- Closes the wiring box on the side of a welding robot's turning column. Fitters take it off to reach the wires.
- Coordinates are x forward from the turning axis and z up from the floor. The box's rim is flat and vertical.
- Opening, by its corners: (−120, 200), (4, 200), (−1, 239), (−125, 228).
- Outer edge of the rim: about (−126, 172), (24, 172), (9, 254), (−142, 241), with rounded corners. Overhang of up to 2 mm is allowed.
- Four M4 threads, 8 mm long, at (−118, 181), (14, 181), (2, 245), (−132, 233).
- Motor wires lie behind it, so it must be earthed without a lead of its own.
- Spatter, dust and knocks from outside; 400 needed each year.

A flat rim needs only a flat cover, so this is one laser cut in 2 mm S235, with no bends and no tool to pay for. Steel stands spatter and knocks better than a plastic sheet would.

The outline follows the rim's edge, so no lip stands out to catch a cable. It overlaps the opening on every side, most of all along the bottom, where the rim is about 27 mm wide. The four holes are 4.5 mm for M4, which takes up the casting's drilling error.

Paint would insulate the cover from the column. The seats round the four holes are masked, and serrated washers under the screw heads bite into the bare steel. The screws then form the earth path, and no wire has to be unplugged when the cover comes off.

The model, in FreeCAD:

```python
"""Turret cover, drawn lying flat: x is the brief's x, y is the brief's z, and the outer face is on top."""

import math

import FreeCAD as App
import Part
from FreeCAD import Vector

CABLE_BOX = [(-128, 170, 7), (27, 170, 7), (11, 257, 7), (-145, 243, 7)]  # x, z, corner
COVER_GAUGE = 2
TURRET_COVER_TAPS = [(-118, 181), (14, 181), (2, 245), (-132, 233)]  # x, z


def outline(points):
    """A polygon; the third number rounds that corner."""
    corners = [Vector(x, y, 0) for x, y, radius in points]
    arcs = []
    for i, (x, y, radius) in enumerate(points):
        corner = corners[i]
        back = (corners[i - 1] - corner).normalize()
        ahead = (corners[(i + 1) % len(corners)] - corner).normalize()
        half = back.getAngle(ahead) / 2
        inward = (back + ahead).normalize()
        setback = radius / math.tan(half)
        arcs.append((
            corner + back * setback,
            corner + inward * (radius / math.sin(half) - radius),
            corner + ahead * setback,
        ))
    edges = []
    for i, (start, middle, end) in enumerate(arcs):
        edges.append(Part.Arc(start, middle, end).toShape())
        edges.append(Part.LineSegment(end, arcs[(i + 1) % len(arcs)][0]).toShape())
    return Part.Face(Part.Wire(edges))


cover = outline(CABLE_BOX).makeOffset2D(-2.5).extrude(Vector(0, 0, COVER_GAUGE))
for x, z in TURRET_COVER_TAPS:
    cover = cover.cut(Part.makeCylinder(4.5 / 2, COVER_GAUGE + 2, Vector(x, z, -1)))

result = cover
Part.show(result)
```
